In a servo gearbox, this wheel takes the drive from the second pinion and passes it to the third. Heights are from the wheel's seat on the third pinion.

- Driving pinion: 11 teeth, module 0.3, 20°, shift +0.4, 58 HRC, 8.55 mm away, in reach from z = -0.3 to 2.3. Backlash is to be 0.05 mm, of which the pinion gives 0.015.
- Mounting: the third pinion has 12 teeth, module 0.4, shift +0.4. Above the seat its teeth are turned to 5.42 mm for 2.3 mm. The wheel goes on from above and must not slip.
- Torque: 0.34 N m at stall, at low speed, reversing all the time.
- Room: a 6.7 mm shaft turns 10.6 mm from the axis, and a fixed bush face lies at z = 2.45.
- Greased, not sealed against damp.
- One per servo, 50,000 a year.

Tooth force is 0.34 / 0.0069 = 49 N. The height available allows a 2.2 mm face, so the teeth carry 22 N per mm at module 0.3 against a 58 HRC pinion. Brass would wear quickly there. I use 16MnCr5, turned, broached and hobbed while soft, then case-hardened to 58 HRC and oiled against rust.

Centres of 8.55 mm need 57 teeth between the two gears, which leaves 46 for this one. A shift of -0.4 balances the pinion's. Over the tips it measures 14.16 mm and passes the neighbouring shaft by 0.17 mm.

The hole is a toothed copy of the pinion's end, 5.4 mm over the tips, so it presses on by 0.02 mm. The flanks are just free, and they take the reversing torque by shape. Toward the axis the hole stops at 4.6 mm, clear of the fillets at the pinion's tooth roots. A countersink underneath leads the teeth in.

The part in FreeCAD (millimetres):

```python
"""Wheel 3."""

import math
import FreeCAD as App
import Part
from FreeCAD import Vector

PRESSURE_ANGLE = 20
# Gears: module, teeth, shift, thinning
WHEEL_3 = (0.3, 46, -0.4, 0.035)
PINION_3 = (0.4, 12, 0.4, 0.015)


def tip_d(gear):
    module, count, shift, thinning = gear
    return module * (count + 2 + 2 * shift)


def root_d(gear):
    module, count, shift, thinning = gear
    return module * (count - 2.5 + 2 * shift)


# Stub: d, bore; the wheel's toothed hole stops at bore, clear of the hob's root fillet
LARGE_STUB = (5.4, 4.6)
STUB_FLANK_PLAY = 0.01
STUB_CHAMFER = 0.1
STUB_SINK_ANGLE = 120
WHEEL_1_T = 1
WHEEL_3_T = 2.2


def lean(height, angle):
    return height * math.tan(math.radians(angle))


def teeth(gear, outside=None):
    """Outline of an involute gear with a tooth on +X; outside turns the tips down."""
    module, count, shift, thinning = gear
    pressure = math.radians(PRESSURE_ANGLE)
    pitch_r, root_r, tip_r = module * count / 2, root_d(gear) / 2, (outside or tip_d(gear)) / 2
    base_r = pitch_r * math.cos(pressure)
    thickness = module * (math.pi / 2 + 2 * shift * math.tan(pressure)) - thinning
    foot_r = max(base_r, root_r)
    middle_r = (foot_r + tip_r) / 2

    def flank(r, side, k):
        roll = math.acos(min(base_r / r, 1))
        half = thickness / 2 / pitch_r + math.tan(pressure) - pressure - math.tan(roll) + roll
        return polar(r, k * 360 / count + side * math.degrees(half))

    edges = []
    for k in range(count):
        if root_r < foot_r:
            edges.append(Part.LineSegment(flank(root_r, -1, k), flank(foot_r, -1, k)).toShape())
        edges.append(Part.Arc(*[flank(r, -1, k) for r in (foot_r, middle_r, tip_r)]).toShape())
        edges.append(Part.Arc(flank(tip_r, -1, k), polar(tip_r, k * 360 / count), flank(tip_r, 1, k)).toShape())
        edges.append(Part.Arc(*[flank(r, 1, k) for r in (tip_r, middle_r, foot_r)]).toShape())
        if root_r < foot_r:
            edges.append(Part.LineSegment(flank(foot_r, 1, k), flank(root_r, 1, k)).toShape())
        edges.append(Part.Arc(flank(root_r, 1, k), polar(root_r, (k + 0.5) * 360 / count), flank(root_r, -1, k + 1)).toShape())
    return Part.Face(Part.Wire(edges))


def polar(r, degrees):
    angle = math.radians(degrees)
    return Vector(r * math.cos(angle), r * math.sin(angle), 0)


def stub_hole(wheel, gear, stub):
    """The toothed hole for a pinion's stub: tight on the tips, just clear of the flanks, and well clear of the roots."""
    module, count, shift, thinning = gear
    d, bore = stub
    outline = teeth((module, count, shift, thinning - STUB_FLANK_PLAY), d)
    wheel = wheel.cut(outline.extrude(Vector(0, 0, WHEEL_3_T)))
    return wheel.cut(Part.makeCylinder(bore / 2, WHEEL_3_T))


def stub_sink(wheel, stub):
    """The countersink that leads a stub in from below."""
    d, bore = stub
    mouth_r = d / 2 + STUB_CHAMFER
    height = WHEEL_1_T / 2
    return wheel.cut(Part.makeCone(mouth_r, mouth_r - lean(height, STUB_SINK_ANGLE / 2), height))


wheel = teeth(WHEEL_3).extrude(Vector(0, 0, WHEEL_3_T))
wheel = stub_hole(wheel, PINION_3, LARGE_STUB)
wheel = stub_sink(wheel, LARGE_STUB)

result = wheel
Part.show(result)
```
